- Holds a video transmitter down in the bay of a quadcopter, without screws in its case.
- Datum, in mm: z = 0 at the underside of the top plate, which closes the bay; y = 0 midway between the motors, tail toward +y.
- The transmitter is 38 wide, 44 long, 14.5 high and 37 g, centred at (0, 13). It lies on a 4 mm foam pad whose base is at z = -20, and the pad should be pressed to 3 mm.
- The case gives off up to 7 W and needs moving air.
- Two antenna plugs, 3.6 wide, stand out of the back of the case at x = ±12.5, z = -12; cables leave its front between x = -5 and 9.
- Posts 5 across stand at (±18.25, -15.5) and (±9.5, 46). On the rear pair, other sleeves reach up to z = -2.5.
- An optional second receiver has two antenna tubes, 2 across, to be held upright near (±18, 43.5), beside the top plate, which ends at x = ±14.7 there.
- 400 a year; outdoors, -10 to 40 °C.

Pressed foam puts the transmitter's top at z = -2.5, so a frame 2.5 mm thick, trapped under the top plate, holds it down with no fastener of its own. That is also all the height the rear sleeves leave.

The frame has rails 3.6 mm wide round two large windows, which leave most of the hot case open. Instead of a full skirt, four corner legs, 1.4 mm thick, reach down to z = -14 and keep the case from sliding, with 0.3 mm of play.

Eyes with a 5.4 mm bore drop over the posts. The front pair is 6 mm high, to stand square on the posts; the rear pair is cut away from below to 2 mm. At the frame's own 2.5 mm, sleeves and rear eyes together would be exactly as high as the posts, so a print 0.2 mm too thick would keep the top plate off them; 2 mm leaves 0.5 mm to spare. Two small upright sockets take the antenna tubes. Their bore is the tubes' own 2 mm, since with the 0.4 mm of play that the eyes have, the tubes would slip through. So small a hole prints a little tight, so I run a 2 mm drill through it after printing.

Legs, eyes and sockets all run straight down from a flat top, so the mould would be a plain one, but 400 a year wouldn't repay even that. I print it in PA12.

CAD program (build123d, mm):

```python
"""Cradle. A frame on four standoffs that holds the air unit down; its top is at z = 0."""

import math
from build123d import *

PLATE, ARM_THICK, BAY = 2.5, 5, 20
NOSE_Z = 3  # the quadcopter's lowest plate, above the ground; these levels serve here only to find the thickness left over the air unit
ARM_Z = NOSE_Z + PLATE
MOTOR_Z = TAIL_Z = ARM_Z + ARM_THICK
DECK_Z = TAIL_Z + PLATE
TOP_Z = DECK_Z + BAY
REAR_POST = (18.25, -15.5)
TAIL_POST = (9.5, 46)
POST_D = 5
UNIT_SIZE, UNIT_Y = (38, 44, 14.5), 13
FOAM, FOAM_SQUEEZE = 4, 1  # the cradle presses the air unit into its pad
UNIT_Z = DECK_Z + FOAM - FOAM_SQUEEZE
CRADLE_WALL, CRADLE_PLAY, CRADLE_RAIL, CRADLE_LEG, CRADLE_DROP = 1.4, 0.3, 3.6, 6, 14
PRINT_PLAY = 0.4
EYE_D, EYE_BORE, FRONT_EYE_HIGH, REAR_EYE_HIGH = 8.2, POST_D + PRINT_PLAY, 6, 2
WHISKER_AT, WHISKER_D, WHISKER_BORE, WHISKER_HIGH = (18, 43.5), 5, 2, 8  # sockets for the antenna tubes of an optional second receiver; they stay empty, and a 2 mm drill clears their bore after printing
UP = (Align.CENTER, Align.CENTER, Align.MIN)


def pair(*points):
    """Each point and its twin on the left."""
    return [(side * x, y) for x, y in points for side in (1, -1)]


def rounded(corners):
    """A face inside straight edges with a radius at each corner."""
    arcs = []
    for before, (x, y, r), after in zip(corners[-1:] + corners[:-1], corners, corners[1:] + corners[:1]):
        corner = Vector(x, y)
        a, b = (Vector(*before[:2]) - corner).normalized(), (Vector(*after[:2]) - corner).normalized()
        half = math.acos(a.dot(b)) / 2
        reach = r / math.tan(half)
        arcs.append((corner + a * reach, corner + (a + b).normalized() * (r / math.sin(half) - r), corner + b * reach))
    edges = []
    for arc, following in zip(arcs, arcs[1:] + arcs[:1]):
        if (arc[0] - arc[2]).length > 1e-6:
            edges.append(Edge.make_three_point_arc(*arc))
        edges.append(Edge.make_line(arc[2], following[0]))
    face = Face(Wire(edges))
    return face if face.normal_at().Z > 0 else -face


thick = TOP_Z - UNIT_Z - UNIT_SIZE[2]
room = (UNIT_SIZE[0] + 2 * CRADLE_PLAY, UNIT_SIZE[1] + 2 * CRADLE_PLAY)
x, front, back = room[0] / 2 + CRADLE_WALL, UNIT_Y - room[1] / 2 - CRADLE_WALL, UNIT_Y + room[1] / 2 + CRADLE_WALL
window = (2 * (x - CRADLE_RAIL), (back - front - 3 * CRADLE_RAIL) / 2)
with BuildPart() as part:
    with BuildSketch(), Locations((0, UNIT_Y)):
        RectangleRounded(2 * x, back - front, 1)
    extrude(amount=-CRADLE_DROP)
    # Four corner legs stay of the skirt, so that air reaches the case
    with Locations((0, UNIT_Y, -thick - CRADLE_DROP)):
        for size in (room, (2 * (x - CRADLE_LEG), 2 * room[1]), (2 * room[0], back - front - 2 * CRADLE_LEG)):
            Box(*size, CRADLE_DROP, align=UP, mode=Mode.SUBTRACT)
    with BuildSketch():
        for side in (1, -1):
            add(rounded([(side * u, v, 0) for u, v in ((x, back - 1), (TAIL_POST[0] + 3, TAIL_POST[1] + 2), TAIL_POST, (x - 2 * CRADLE_RAIL + 1, back - 1))]))
        with Locations(*pair(TAIL_POST)):
            Circle(EYE_D / 2)
    extrude(amount=-thick)
    # The sleeves on the rear posts reach up to the frame's underside, so the eyes are cut away over them
    with Locations(*[(u, v, -REAR_EYE_HIGH - thick) for u, v in pair(TAIL_POST)]):
        Cylinder(EYE_D / 2 + PRINT_PLAY, thick, align=UP, mode=Mode.SUBTRACT)
    with BuildSketch(), Locations(*pair(REAR_POST)):
        Circle(EYE_D / 2)
        Rectangle(EYE_BORE - 1, front + 1 - REAR_POST[1], align=(Align.CENTER, Align.MIN))
    extrude(amount=-FRONT_EYE_HIGH)
    with BuildSketch(), Locations(*pair(WHISKER_AT)):
        Circle(WHISKER_D / 2)
    extrude(amount=-WHISKER_HIGH)
    with BuildSketch(), Locations((0, UNIT_Y)), GridLocations(0, window[1] + CRADLE_RAIL, 1, 2):
        RectangleRounded(*window, 2)
    extrude(amount=-thick, mode=Mode.SUBTRACT)
    with Locations(*pair(REAR_POST, TAIL_POST)):
        Hole(EYE_BORE / 2)
    with Locations(*pair(WHISKER_AT)):
        Hole(WHISKER_BORE / 2)

result = part.part
```
